On the console of a medical exerciser, a 0.3 mm printed film, 118 × 158 mm with 6 mm corners, covers a display and six keys, and needs a firm flat backing that also carries the key board. Measured down the slope from the film's upper edge and across from its centreline, the film's 22 × 99 mm display window is centred at 28 mm, and six switches sit in a row at 86 mm with 18 mm pitch; their board has M3 holes at 73 and 99 mm, each at 0 and ±57 mm across, and the switches stand 8.5 mm above it and should end 0.5 mm above the surface under the film. The console beneath is formed plastic of uneven thickness, with 10 mm openings for the keys, 6 mm openings at the board's holes and one more, 59 mm down and 66 mm across, for an earth connection. The firm builds 500 consoles a year.

If the board hung from the console, the uneven wall would change how far each key travels. Here film and board both refer to one metal plate, so the wall's thickness drops out.

The plate is 1 mm aluminium 5052, laser-cut to the film's outline and display window. It has six 10 mm holes for the switches and seven 4.2 mm holes for self-clinching M3 standoffs. Six standoffs carry the board and the seventh takes the earth wire.

With standoffs 8 mm long, measured from the plate's upper face, the 8.5 mm switches end 0.5 mm above it. The standoffs sit flush, so the film lies flat over them. At 1 mm the plate is thin enough to bond on top of the console without a recess.

The model, in FreeCAD:

```python
"""Key plate."""

import FreeCAD as App
import Part
from FreeCAD import Vector

STANDOFF_HOLE = 4.2  # of a self-clinching standoff M3
OVERLAY_FROM = 22
OVERLAY_L = 118
OVERLAY_W = 158
OVERLAY_R = 6
LCD_AT = 50
LCD_VIEW = (22, 99)
KEYS_AT = 108
KEY_COUNT = 6
KEY_PITCH = 18
KEY_HOLE = 10
KEY_PLATE_T = 1
KEY_POSTS = [(x, y) for x in (-13, 13) for y in (-57, 0, 57)]
PLATE_POSTS = [*KEY_POSTS, (-27, 66)]  # the last takes the plate's earth wire
KEYS = [(0, (k - (KEY_COUNT - 1) / 2) * KEY_PITCH) for k in range(KEY_COUNT)]


def rounded_box(x, length, width, radius):
    """A box from x on, centred on y = 0, with its upright edges rounded."""
    box = Part.makeBox(length, width, KEY_PLATE_T, Vector(x, -width / 2, 0))
    upright = [e for e in box.Edges if abs(e.CenterOfMass.z - KEY_PLATE_T / 2) < 1e-6]
    return box.makeFillet(radius, upright)


def hole(x, y, diameter):
    return Part.makeCylinder(diameter / 2, KEY_PLATE_T + 2, Vector(KEYS_AT - OVERLAY_FROM + x, y, -1))


plate = rounded_box(0, OVERLAY_L, OVERLAY_W, OVERLAY_R)
plate = plate.cut(rounded_box(LCD_AT - OVERLAY_FROM - LCD_VIEW[0] / 2, *LCD_VIEW, 2))

holes = [hole(x, y, KEY_HOLE) for x, y in KEYS]
holes += [hole(x, y, STANDOFF_HOLE) for x, y in PLATE_POSTS]
plate = plate.cut(holes)

result = plate
Part.show(result)
```
